The forelimbs end in small four-fingered hands. Design one that serves left and right, if you can; it makes 60 a year.

Datum is the centre of the wrist's end face, an oval 115 mm fore and aft by 90 mm across, 10 mm higher at the back than at the front. A soft sleeve with a 6 mm edge is glued round that face. A steel tube of 22 mm diameter comes down through it, 6 mm behind the datum, leaning 4.5° back, and reaches 74 mm in. It is the hand's only support. Four separate fingers, about 30 mm thick, are glued on below: their knuckles lie 28 mm ahead and 2, 32 and 57 mm behind the datum, 122 to 133 mm down and 6 mm outboard.

The arm swings 15° each way outdoors. Visitors may tug at the hand with 200 N.

Symmetry about the arm's swinging plane makes one moulding fit both sides, so a single mould does. The hand is skinned foam: light to swing, slightly yielding to the touch, and easily glued to sleeve and fingers. The mould parts along the middle plane.

The top is the given oval. Below it the hand narrows to 97 x 80 mm, then widens to 116 x 92 mm where the row of knuckles needs room. It closes in a rounded end about 137 mm below the wrist, just under the knuckles. The fingers' rounded roots reach 9 to 13 mm into it, and foam firm enough to hold the tube doesn't let them be pressed in. So each has a rounded seat, 28 mm wide and about 12 to 14 mm deep. Seats that fitted the roots closely would lie outboard with the knuckles, and make a hand left or right. Instead each seat runs as far inboard as outboard, about 40 mm across the hand, and one hand serves both sides. The finger is glued against the outboard end of its seat, and the 3 cm³ or so left open inboard is filled flush with the same elastic glue. The seats are cut after moulding with a 28 mm ball rasp, which also takes the skin off for the glue. Only 1 mm of foam stands between the last two seats; glue backs it on both sides.

The hole for the tube is drilled afterwards, at its 4.5° lean. It is 22.25 mm in diameter, which leaves a thin film for glue, and runs 4 mm deeper than the tube for what the tube pushes ahead of it. A 200 N tug spread over 22 x 74 mm is about 0.12 MPa on the foam. But a sideways tug at the knuckles, 130 mm down, acts 93 mm below the middle of the tube's grip, and adds 6 x 200 x 93 / (22 x 74²) = 0.93 MPa at the tube's end: about 1.05 MPa in all. Soft foam squashes at 0.1 MPa or less, so a hand of it would tear loose. The foam is therefore the dense skinned polyurethane of shoe soles, about 550 kg/m³ and 60 Shore A, which bears several MPa and still gives a little to the touch. A hand takes 0.92 litres of it in the mould; 0.87 are left once hole and seats are cut, and weigh just under 0.5 kg.

CAD program (CadQuery, mm):

```python
"""Hand, of skinned polyurethane foam, 550 kg/m3 and 60 Shore A. The brief's datum lies at x = -1332.5, y = 0, z = 970; x runs to the back and z up."""

import math
import cadquery as cq

THICK = 12
BONE = ("tube", 22, 2.5)
UCP204_HEIGHT = 33.3
POST_X = -1425
ARM_X = POST_X + 25 + THICK + UCP204_HEIGHT
ARM_Z = 1330
COLUMNS = 11  # points round half a section
HAND = [(-1390, 0, 965, -1275, 0, 975, 45), (-1372, 0, 900, -1275, 0, 905, 40), (-1378, 0, 865, -1262, 0, 870, 46)]  # rungs from the wrist down; a gaiter runs from the shoulder to the wrist
HAND_END = 34
FINGERS = ((-1360, 842, -4), (-1330, 837, 12), (-1300, 838, 29), (-1275, 848, 50))  # x and z of each knuckle, and how far back its finger points
SEAT_D, SEAT_RUN, SEAT_DROP = 28, 14, 6.5  # the ball that cuts a finger's seat, how far it runs across the hand, and how far below the knuckle


def running(steps):
    """Running total of the steps, from 0."""
    run = [0]
    for step in steps:
        run.append(run[-1] + step)
    return run


def step_at(run, s):
    """Index of the step in which s lies."""
    return min(sum(r <= s for r in run), len(run) - 1) - 1


def glide(rows, count):
    """Rows at even steps, on curves that pass through the given ones and never overshoot them."""
    middle = lambda r: ((r[0] + r[3]) / 2, r[6], (r[2] + r[5]) / 2)
    steps = [0.7 * math.dist(middle(a), middle(b)) + 0.2 * math.dist(a, b) for a, b in zip(rows, rows[1:])]
    rates = [[(v - u) / h for u, v in zip(a, b)] for a, b, h in zip(rows, rows[1:], steps)]
    slopes = [rates[0], *([2 * p * q / (p + q) if p * q > 0 else 0 for p, q in zip(a, b)] for a, b in zip(rates, rates[1:])), rates[-1]]
    run, out = running(steps), []
    for i in range(count):
        s = run[-1] * i / (count - 1)
        k = step_at(run, s)
        t, h = (s - run[k]) / steps[k], steps[k]
        out.append([(1 + 2 * t) * (1 - t) ** 2 * a + t * (1 - t) ** 2 * h * p + t * t * (3 - 2 * t) * b + t * t * (t - 1) * h * q for a, b, p, q in zip(rows[k], rows[k + 1], slopes[k], slopes[k + 1])])
    return out


def mix(a, b, t):
    return [u + (v - u) * t for u, v in zip(a, b)]


def dome(rung, inward, depth, anchor=0.5, keep=0.25):
    """Rungs that close an end over depth, tip first. The rung shrinks toward its anchor, to keep of its length."""
    ax, ay, az, bx, by, bz, wide = rung
    nx, nz = (bz - az) / math.hypot(bx - ax, bz - az), (ax - bx) / math.hypot(bx - ax, bz - az)
    way = -math.copysign(1, nx * (inward[0] + inward[3] - ax - bx) + nz * (inward[2] + inward[5] - az - bz))
    (cx, cz), floor, out = mix((ax, az), (bx, bz), anchor), min(ay, by), []
    for f in (0, 0.3, 0.58, 0.82):
        shift, size = way * depth * math.sqrt(1 - f * f), keep + (1 - keep) * f ** 1.5
        (px, pz), (qx, qz) = (mix((cx, cz), end, size) for end in ((ax, az), (bx, bz)))
        out.append((px + nx * shift, floor + (ay - floor) * f, pz + nz * shift, qx + nx * shift, floor + (by - floor) * f, qz + nz * shift, floor + (wide - floor) * f))
    return out


def unit_section(waist, full):
    """Shares of the way from a to b, and of the swell."""
    turns = [math.pi * k / 120 for k in range(121)]
    return [(waist + (-waist if k < 60 else 1 - waist) * abs(math.cos(turn)) ** (2 / full), math.sin(turn) ** (2 / full) if 0 < k < 120 else 0) for k, turn in enumerate(turns)]


def section_points(rung, shares, waist, full):
    """Points at shares of the way along a rung's section."""
    ax, ay, az, bx, by, bz, wide = rung
    fine = [(ax + (bx - ax) * s, wide * across + (ay if s < waist else by) * (1 - across), az + (bz - az) * s) for s, across in unit_section(waist, full)]
    run = running(map(math.dist, fine, fine[1:]))
    spots = [(step_at(run, run[-1] * share), run[-1] * share) for share in shares]
    return [mix(fine[k], fine[k + 1], (s - run[k]) / (run[k + 1] - run[k])) for k, s in spots]


def evenly(first, last, count):
    return [first + (last - first) * k / (count - 1) for k in range(count)]


def net(rungs, size, waist=0.5, full=2.2):
    return [section_points(rung, evenly(0, 1, size[1]), waist, full) for rung in glide(rungs, size[0])]


def skin_of(points):
    """Each mesh of a net is parted along its shorter diagonal, unless that lies in the seam."""
    meshes = [mesh for row, after in zip(points, points[1:]) for mesh in zip(row, row[1:], after[1:], after)]
    diagonal = lambda p, q: (abs(p[1]) + abs(q[1]) < 1e-6, math.dist(p, q))
    return [half for a, b, c, d in meshes for half in (((a, b, c), (a, c, d)) if diagonal(a, c) < diagonal(b, d) else ((a, b, d), (b, c, d)))]


def hand_net():
    """Half of a hand, from the wrist down."""
    return net(HAND + dome(HAND[-1], HAND[-2], HAND_END, keep=0.6)[::-1], (11, COLUMNS), 0.5, 2.1)


def facet(*corners):
    return cq.Face.makeFromWires(cq.Wire.makePolygon([cq.Vector(*corner) for corner in corners], close=True))


def facets(points):
    return [facet(*triangle) for triangle in skin_of(points)]


def closed(faces):
    """The solid that a set of faces shuts in."""
    return cq.Solid.makeSolid(cq.Shell.makeShell(faces))


def hand_moulding():
    half = hand_net()
    other = [[(x, -y, z) for x, y, z in row] for row in half]
    return closed(facets(half) + facets(other) + [facet(*half[0], *other[0][-2:0:-1])])


def hand_drill():
    """The hole for the bone"""
    d, depth = BONE[1] + 0.25, 84
    return (
        cq.Workplane("XY")
        .workplane(offset=BONE_L - 80)
        .circle(d / 2)
        .extrude(depth)
        .rotate((0, 0, 0), (0, 1, 0), 180 - ARM_HANG)
        .translate((ARM_X, 0, ARM_Z))
    )


def finger_seat():
    """What the ball cuts as it runs along y, the same to both sides, so that a hand fits left and right"""
    r, y = SEAT_D / 2, SEAT_RUN / 2
    k = r * math.sqrt(0.5)
    return (
        cq.Workplane("YZ")
        .moveTo(-y - r, 0)
        .lineTo(y + r, 0)
        .threePointArc((y + k, -k), (y, -r))
        .lineTo(-y, -r)
        .threePointArc((-y - k, -k), (-y - r, 0))
        .close()
        .revolve(360, (0, 0, 0), (1, 0, 0))
    )


ARM_HANG, BONE_L = 4.5, 435  # how far back of plumb the bones hang, and how far down they reach

seat = finger_seat()
hand = cq.Workplane(obj=hand_moulding()).cut(hand_drill(), clean=False)
for x, z, tilt in FINGERS:
    hand = hand.cut(
        seat.translate((0, 0, -SEAT_DROP)).rotate((0, 0, 0), (0, 1, 0), -tilt).translate((x, 0, z)),
        clean=False,
    )

result = hand
```
